First piece of a robot's tool head, on the last joint's output. Heights count from the joint's seam.

From below come a 51.95 mm pilot, 4 mm high, eight M3 screws standing 5 mm on a 62 mm circle, a 3 mm dowel on the same circle, and on the axis a wire liner with a 16 mm lip that reaches 5 mm up.

Above, a tubular body with a 75.35 mm spigot lands at 13 mm. Eight M3 screws on a 70 mm circle reach 6.7 mm below that height, and a 3 mm dowel clocks it. A soft light ring, 75.2 to 77.8 mm, rests at 14.5 mm. A 60 mm circuit board lies at 13 mm on four M2.5 screws on a 52 mm circle, with pins below it.

Twist is 28 N m, and a hand's push bends it with 7 N m. 1,000 a year.

Everything here is round and needs good threads on both sides, so I turn a 78 mm disc from 6061 bar, then mill and tap it, and anodise it.

The underside has a 52 mm pilot bore, 4.5 mm deep. The top has a 75.4 mm recess from 14.5 down to 13 mm that centres the body, and its rim carries the light ring. A 24 mm hole clears the liner's lip and lets the wires up.

A pocket, 61 mm wide, goes down to 8.5 mm and gives the board's pins 4.5 mm. Four bosses are left in it for the board's screws.

The two rings of M3 threads overlap in height: one set comes up to 7.5 mm with its drilled ends, the other goes down to 4 mm. I turn them half a pitch apart, so that they pass each other with plenty of metal. The lower ones stop 1 mm under the pocket.

The part in CadQuery (millimetres):

```python
"""Tool base."""

import math
import cadquery as cq

PITCH = {2.5: 0.45, 3: 0.5, 4: 0.7, 5: 0.8, 6: 1.0}
LEAD_IN = 0.5
TAP_ROOM = 2  # pitches of drilled hole under a tap
DOWEL_L = 8
DOWEL_TIGHT = 2.98
DOWEL_ANGLE = 90
REAM_STOCK, REAM_ROOM = 0.2, 1
EIGHT = [22.5 + 45 * k for k in range(8)]  # every coupling ring
RIM_TAP = 8
TOOL_BOARD_TAP = 5.5
BOSS_R, BOSS_BLEND = 3, 6.5
PILOT_DEPTH = 4.5
PORT_PCD = 62
PORT_THREAD = 3
PORT_TAP = 2 * PORT_THREAD + 0.5
PILOT_D = 52
HEAD_D = 78
LIGHT_Z = 14.5
RIM_PCD = 70
HEAD_PILOT = 75.4
HEAD_FLOOR = 13
HEAD_CLOCK = 22.5
BODY_DOWEL = 30
TOOL_BAY_D = 61
TOOL_BAY_Z = 8.5
TOOL_WAY = 24
TOOL_BOARD_PCD = 52
TOOL_BOSSES = EIGHT[1::2]


def on_circle(r, angle):
    return (r * math.cos(math.radians(angle)), r * math.sin(math.radians(angle)), 0)


def circle_of(pcd, angles, face):
    """Places on a bolt circle of a face."""
    return cq.Workplane(face).pushPoints([on_circle(pcd / 2, a) for a in angles])


def chamfered(corners):
    """The points of an outline of (radius, z) or (radius, z, chamfer)."""
    points = []
    for k, (r, z, *chamfer_size) in enumerate(corners):
        for near in (corners[k - 1], corners[(k + 1) % len(corners)]) if chamfer_size else ():
            share = chamfer_size[0] / math.hypot(near[0] - r, near[1] - z)
            points.append((r + (near[0] - r) * share, z + (near[1] - z) * share))
        if not chamfer_size:
            points.append((r, z))
    return points


def tapped(body, places, d, depth):
    """Blind threads, with the drilled hole under them."""
    pitch = PITCH[d]
    thread = places.circle(d / 2).extrude(-depth)
    drilled = places.circle((d - pitch) / 2).extrude(-(depth + TAP_ROOM * pitch))
    return body.cut(thread).cut(drilled)


def reamed(body, places, d, depth):
    fit = places.circle(d / 2).extrude(-depth)
    drilled = places.circle((round(d) - REAM_STOCK) / 2).extrude(-(depth + REAM_ROOM))
    return body.cut(fit).cut(drilled)


def bay_arcs(d, boss_pcd, angles):
    """A round pocket with four screw bosses blended into its wall: the end and radius of each arc, anticlockwise; a boss's radius is negative."""
    hub, boss, reach = d / 2 - BOSS_BLEND, boss_pcd / 2, BOSS_R + BOSS_BLEND
    spread, arcs = math.degrees(math.acos((hub ** 2 + boss ** 2 - reach ** 2) / (2 * hub * boss))), []
    for angle in angles:
        centre = cq.Vector(on_circle(boss, angle))
        foot = [cq.Vector(on_circle(d / 2, angle + side * spread)) for side in (-1, 1)]
        flank = [centre + (cq.Vector(on_circle(hub, angle + side * spread)) - centre) * (BOSS_R / reach) for side in (-1, 1)]
        arcs += [(foot[0], d / 2), (flank[0], BOSS_BLEND), (flank[1], -BOSS_R), (foot[1], BOSS_BLEND)]
    return arcs


def bay_outline(d, boss_pcd, z, angles):
    arcs = bay_arcs(d, boss_pcd, angles)
    start = arcs[-1][0]
    outline = cq.Workplane("XY", origin=(0, 0, z)).moveTo(start.x, start.y)
    for end, radius in arcs:
        outline = outline.radiusArc(end, -radius)
    return outline.close()


HEAD_SEAT = cq.Plane(origin=(0, 0, 0), xDir=on_circle(1, -HEAD_CLOCK), normal=(0, 0, -1))
FLOOR = cq.Plane(origin=(0, 0, HEAD_FLOOR), xDir=(1, 0, 0), normal=(0, 0, 1))


def tool_base_section():
    pilot = PILOT_D / 2
    return [(pilot, 0, LEAD_IN), (HEAD_D / 2, 0, 0.3), (HEAD_D / 2, LIGHT_Z), (HEAD_PILOT / 2, LIGHT_Z, 0.3), (HEAD_PILOT / 2, HEAD_FLOOR),
            (TOOL_WAY / 2, HEAD_FLOOR), (TOOL_WAY / 2, PILOT_DEPTH, LEAD_IN), (pilot, PILOT_DEPTH)]


part = cq.Workplane("XZ").polyline(chamfered(tool_base_section())).close().revolve(360, (0, 0, 0), (0, 1, 0))
part = part.cut(bay_outline(TOOL_BAY_D, TOOL_BOARD_PCD, TOOL_BAY_Z, TOOL_BOSSES).extrude(HEAD_FLOOR - TOOL_BAY_Z))
part = tapped(part, circle_of(PORT_PCD, EIGHT, HEAD_SEAT), PORT_THREAD, PORT_TAP)
part = reamed(part, circle_of(PORT_PCD, [DOWEL_ANGLE], HEAD_SEAT), DOWEL_TIGHT, DOWEL_L / 2)
part = tapped(part, circle_of(RIM_PCD, EIGHT, FLOOR), 3, RIM_TAP)
part = tapped(part, circle_of(TOOL_BOARD_PCD, TOOL_BOSSES, FLOOR), 2.5, TOOL_BOARD_TAP)
part = reamed(part, circle_of(RIM_PCD, [BODY_DOWEL], FLOOR), DOWEL_TIGHT, DOWEL_L / 2)

result = part
```
